This is the face of a three-hand dive watch, 1,500 a year. It sits dry behind the glass, and its hours must be readable in the dark.

Take the movement's front face as datum, and angles counterclockwise from three o'clock.

- The dial lies on that face. A ledge in the case, open to 25.8 mm diameter, holds it down at height 0.4. The room around it is 28 mm across.
- The hour hand's collet, 1.31 across, turns through its centre. The hand itself sweeps at height 0.6.
- A date ring, 16 to 23.2 across, turns flush under it and shows one date at three o'clock.
- Two brass pins, 0.8 across, are fixed to its back at radius 12.1, at 60° and 240°. They key it to the movement, and nothing of them may show in front.

The minute hand reaches radius 11.8. Clamps press the dial to the ledge with about 12 N.

Brass sheet suits this dial because the pins can be soldered to it, so nothing pierces the face. It is engraved and cut flat, the pins are soldered on in a jig, and only then is it lacquered black, so the heat can't harm the lacquer.

The sheet is 0.4 thick and fills the space up to the ledge. At 27.8 across it drops into the 28 mm room, and 1 mm of its edge lies under the ledge.

Marks are 0.1 deep pockets for luminous paste, which leaves 0.3 of brass and keeps the paste out of the hour hand's way. Bars at twelve, six and nine, dots between the quarters and no hour mark at three tell which way up the watch is in the dark. Sixty minute marks start at radius 11.95, just past the minute hand's tip.

The centre hole is 1.6, about 0.15 clear of the collet. The 3.2 × 1.6 window at radius 9.9 lies wholly over the date ring. Its height is set to show one date alone: the ring's 31 dates stand 2π × 9.9 / 31 = 2.0 apart there, so a window 2.4 tall would show about 0.2 of each neighbour's field above and below. At 1.6 it stays within one date's field even at its inner end, where that field is 2π × 8.3 / 31 = 1.68 tall.

The model, in FreeCAD:

```python
"""Dial."""

from math import cos, radians, sin

import FreeCAD as App
import Part
from FreeCAD import Vector

DIAL_D, DIAL_T, DIAL_HOLE, MARK_R, MARK_DEPTH, DOT_D, BAR_MARK = 27.8, 0.4, 1.6, 10.2, 0.1, 1.6, (2.6, 1.2)
TRACK_MARK_R, TRACK_MARK, WINDOW_R, WINDOW = 12.3, (0.7, 0.3), 9.9, (3.2, 1.6)


def polar(r, angle):
    return r * cos(radians(angle)), r * sin(radians(angle))


def bar(r, size, angle):
    length, width = size
    corner = Vector(r - length / 2, -width / 2, DIAL_T - MARK_DEPTH)
    return Part.makeBox(length, width, MARK_DEPTH, corner).rotated(Vector(0, 0, 0), Vector(0, 0, 1), angle)


def dial_marks():
    dots = [
        Part.makeCylinder(DOT_D / 2, MARK_DEPTH, Vector(*polar(MARK_R, 30 * hour), DIAL_T - MARK_DEPTH))
        for hour in range(12)
        if hour % 3
    ]
    bars = [bar(MARK_R, BAR_MARK, angle) for angle in (90, 180, 270)]
    track = [bar(TRACK_MARK_R, TRACK_MARK, 6 * minute) for minute in range(60)]
    return dots + bars + track


def dial_blank():
    length, width = WINDOW
    window = Part.makeBox(length, width, DIAL_T, Vector(WINDOW_R - length / 2, -width / 2, 0))
    upright = [e for e in window.Edges if abs(e.tangentAt(e.FirstParameter).z) > 0.9]
    window = window.makeFillet(0.25, upright)
    hole = Part.makeCylinder(DIAL_HOLE / 2, DIAL_T)
    return Part.makeCylinder(DIAL_D / 2, DIAL_T).cut(hole).cut(window)


result = dial_blank().cut(dial_marks())
Part.show(result)
```
